A small plastic cover closes the place where the power lead enters a servo motor. This part seals the cover to the motor's flat top, to IP65. The datum is the cover's centre on that top; +Y points to the shaft.

- Cover: 25 × 20 mm outside, corners R2, walls 1.5 mm thick. Its four feet, 4.3 mm wide at (±9.9, ±7.4), hold its rim 1 mm above the top.
- The middle of the rear wall carries a gate stub, up to 0.5 mm long, close to the rim.
- A rubber bush fills a 9 mm slot in the front wall and stands on this part.
- Two things must stay accessible: a plug window, 8.6 × 4.4 mm, centred at (2.7, −5), and an earth lug round (−4.5, −4.3) that reaches forward to y = 1.3.
- Another lead's grommet begins at y = −11.5.
- Oil mist and water jets; 100,000 a year.

The feet fix the gap at 1 mm, so the sheet is 1.25 mm thick and is squeezed by a fifth whatever the screw torque. Oil mist points to NBR. A raised edge rules out cutting from sheet, so it is compression moulded, with the flat face at the parting.

That edge is a bead 1 mm wide and 2 mm high round the cover's foot. It locates the cover and shields the joint from a direct jet. It is left out over 9 mm at the front, where the bush stands.

One opening, from the inside of the rear wall to y = 1.7, serves both plug and lug. Ahead of it the sheet stays whole under the lead. Four 4.3 mm holes let the feet through to metal.

The gate stub needs a notch, 3.5 mm wide and 1.3 deep, in the rear edge. It leaves 1.2 mm of sealing land there.

CAD program (build123d, mm):

```python
"""Outlet gasket. Flat under the outlet cover, with a bead that rises round its foot as far as the bush; it is open over the plug and the earth lug."""

from build123d import *

GASKET_T = 1.25
OUTLET_W = 25
OUTLET_L = 20
OUTLET_Z = 52
OUTLET_WALL = 1.5
OUTLET_CORNER = 2
OUTLET_SCREW_X = 9.9
OUTLET_SCREW_Y = 7.4
OUTLET_FOOT_D = 4.3
OUTLET_POST_R = 3.2
BEAD, BEAD_H = 1, 2  # of the gasket, round the outlet
GATE_NOTCH_W, GATE_NOTCH_DEEP = 3.5, 1.3  # in the gasket's rear edge, for the vestige of the cover's gate
BUSH_SLOT = 9
GASKET_OPEN_Z = 50.3


def outlet_room_section():
    """The inside of the outlet, which leaves a post at each corner."""
    width, length, post = OUTLET_W - 2 * OUTLET_WALL, OUTLET_L - 2 * OUTLET_WALL, OUTLET_POST_R
    with BuildSketch() as section:
        Rectangle(width, length)
        with GridLocations(2 * (OUTLET_SCREW_X + post), 2 * (OUTLET_SCREW_Y + post), 2, 2):
            RectangleRounded(4 * post, 4 * post, post, mode=Mode.SUBTRACT)
        fillet([v for v in section.vertices() if abs(v.X) > width / 2 - 0.01 or abs(v.Y) > length / 2 - 0.01], 0.6)
    return section.sketch


with BuildPart() as gasket:
    with BuildSketch():
        RectangleRounded(OUTLET_W + 2 * BEAD, OUTLET_L + 2 * BEAD, OUTLET_CORNER + BEAD)
    extrude(amount=BEAD_H)
    fillet(gasket.faces().sort_by(Axis.Z)[-1].edges(), 0.7)
    with BuildSketch(Plane.XY.offset(GASKET_T)):
        RectangleRounded(OUTLET_W, OUTLET_L, OUTLET_CORNER)
        Rectangle(BUSH_SLOT, OUTLET_L, align=(Align.CENTER, Align.MIN))
    extrude(amount=BEAD_H, mode=Mode.SUBTRACT)
    with BuildSketch():
        add(outlet_room_section())
        with Locations((0, OUTLET_Z - GASKET_OPEN_Z)):
            Rectangle(OUTLET_W, OUTLET_L, align=(Align.CENTER, Align.MAX), mode=Mode.INTERSECT)
        with Locations((0, -OUTLET_L / 2 - BEAD)):
            RectangleRounded(GATE_NOTCH_W, 2 * GATE_NOTCH_DEEP, 0.3)
    extrude(amount=BEAD_H, mode=Mode.SUBTRACT)
    with GridLocations(2 * OUTLET_SCREW_X, 2 * OUTLET_SCREW_Y, 2, 2):
        Hole(OUTLET_FOOT_D / 2)

result = gasket.part
```
